The inner half of a folding quadcopter arm is a 30 mm round member between the centre frame and the hinge. Take its hinge end as datum: the hinge's socket covers the first 40 mm and has an M3 peg screw on each side at 18 mm; two frame clamps, each 14 mm long, sit at 179 and 225 mm, and a 3 mm dowel enters from below at 225 mm. A connector inside the frame begins at 257 mm. The rotor lifts 120 N at a point 315 mm beyond the datum, outside the hinge. Three leads, up to 4.4 mm thick, lie inside in loose turns of 9 mm radius and slide as the arm folds.

Bending decides the wall. It peaks at the outer clamp's edge, 172 mm from the hinge end: 120 × (0.315 + 0.172) = 58 N m. A 30 x 1 mm tube has a section modulus of 639 mm³, so it sees 91 MPa. 6061-T6 yields at about 275 MPa, and the tube is sold as stock.

The 28 mm bore leaves room for the leads, whose turns need about 9 + 2.2 = 11.2 mm of radius.

I saw it to 233 mm. That fills the inner clamp, which ends at 232 mm, and stays 24 mm short of the connector.

The peg hole, 3.1 mm, goes through both side walls, near the neutral axis, where it costs little strength. The dowel's hole, also 3.1 mm, goes through the lower wall only. All are drilled in one jig, because their angle to each other sets whether the hinge stands level.

On sharp inner edges the sliding leads could chafe through and short to the aluminium. So the bore's edge has a 0.3 mm break at both ends, which leaves 0.7 mm of the wall's end face. All three holes are deburred inside after drilling; they lie 18 mm from the hinge end and 8 mm from the frame end, within reach of a hand scraper.

CAD program (CadQuery, mm):

```python
"""Inner tube. Z0 is the hinge end, Z runs toward the frame, and +X is the underside."""

import cadquery as cq

HINGE_R = 335
ARM_D, ARM_WALL, ARM_ROOT = 30, 1, 92
PEG_HOLE = 3.1  # all three holes are deburred inside, for the leads
EDGE_BREAK = 0.3  # on the bore's ends, where the leads slide
CLAMP_RS = (100, 146)
BLOCK_T = 10
PEG_X = 28
INNER_TUBE_L = HINGE_R - BLOCK_T - ARM_ROOT
INNER_DOWEL = HINGE_R - BLOCK_T - CLAMP_RS[0]

d = ARM_D
wall = ARM_WALL
length = INNER_TUBE_L
peg_at = PEG_X - BLOCK_T
dowel_at = INNER_DOWEL

tube = (
    cq.Workplane("XY")
    .circle(d / 2)
    .circle(d / 2 - wall)
    .extrude(length)
    .edges("%CIRCLE")
    .edges(cq.selectors.RadiusNthSelector(0))
    .chamfer(EDGE_BREAK)
)

peg_hole = (
    cq.Workplane("XZ", origin=(0, 0, peg_at))
    .circle(PEG_HOLE / 2)
    .extrude(d, both=True)
)
dowel_hole = (
    cq.Workplane("YZ", origin=(0, 0, dowel_at))
    .circle(PEG_HOLE / 2)
    .extrude(d)
)

result = tube.cut(peg_hole).cut(dowel_hole)
```
